- Keeps dust out of the far bearing of a ball screw, and opens the way to it for repair.
- Measured inward from the outer face of the bearing block, on the screw's axis:
  - recess 22.4 mm in diameter, 1.5 mm deep;
  - thread M20 × 1 down to 9.4 mm;
  - end of the turning screw at 9 mm, which shifts by 0.2 mm with heat.
- It carries no load and must not touch the screw.
- Nothing may stand out of the block's face.
- Indoor hall with dust and chips; 1,000 pieces a year.

With no load to carry, the plug only has to close the hole, stay clear of the screw and come out again. At 7 mm long it ends 2 mm short of the screw, ten times the heat movement.

It is turned from stainless 303 bar, thread and head in one chucking, and needs no coating. The 22 mm head is 1.5 mm thick, fills the recess and ends flush with the block. Its rim seats on the recess floor, which sets the depth.

Behind the head a relief, 2 mm wide and 18.4 mm in diameter, gives the threading tool its run-out. That leaves 2.7 mm of full thread, enough for a cover. Two blind holes, 2.5 mm wide and 10 mm apart, take a pin spanner, so nothing stands proud and no hole lets dust through.

The model, in CadQuery:

```python
"""End plug. Unscrews to give access to the far bearing; its inner end is at z = 0."""

import math
import cadquery as cq

DRILL_POINT = 140
PLUG_THREAD = 20
CAP_RELIEF_W = 2
SPANNER_D = 2.5
SPANNER_DEPTH = 1.8
PLUG_L, PLUG_RELIEF_D = 7, 18.4
PLUG_D = 22
PLUG_HEAD = 1.5
PLUG_SPANNER_R = 5


def point_length(d):
    return d / 2 / math.tan(math.radians(DRILL_POINT / 2))


def drilling(d, depth):
    """A blind hole down from z = 0 with its drill point."""
    return (
        cq.Workplane("XZ")
        .polyline([(0, 0), (0, -depth - point_length(d)), (d / 2, -depth), (d / 2, 0)])
        .close()
        .revolve(360, (0, 0, 0), (0, 1, 0))
    )


neck, start = PLUG_L - PLUG_HEAD, (PLUG_THREAD - PLUG_RELIEF_D) / 2
plug = (
    cq.Workplane("XZ")
    .polyline([
        (0, 0),
        (PLUG_RELIEF_D / 2, 0),
        (PLUG_THREAD / 2, start),
        (PLUG_THREAD / 2, neck - CAP_RELIEF_W),
        (PLUG_RELIEF_D / 2, neck - CAP_RELIEF_W),
        (PLUG_RELIEF_D / 2, neck),
        (PLUG_D / 2, neck),
        (PLUG_D / 2, PLUG_L),
        (0, PLUG_L),
    ])
    .close()
    .revolve(360, (0, 0, 0), (0, 1, 0))
)
for x in (-PLUG_SPANNER_R, PLUG_SPANNER_R):
    plug = plug.cut(drilling(SPANNER_D, SPANNER_DEPTH).translate((x, 0, PLUG_L)))

result = plug
```
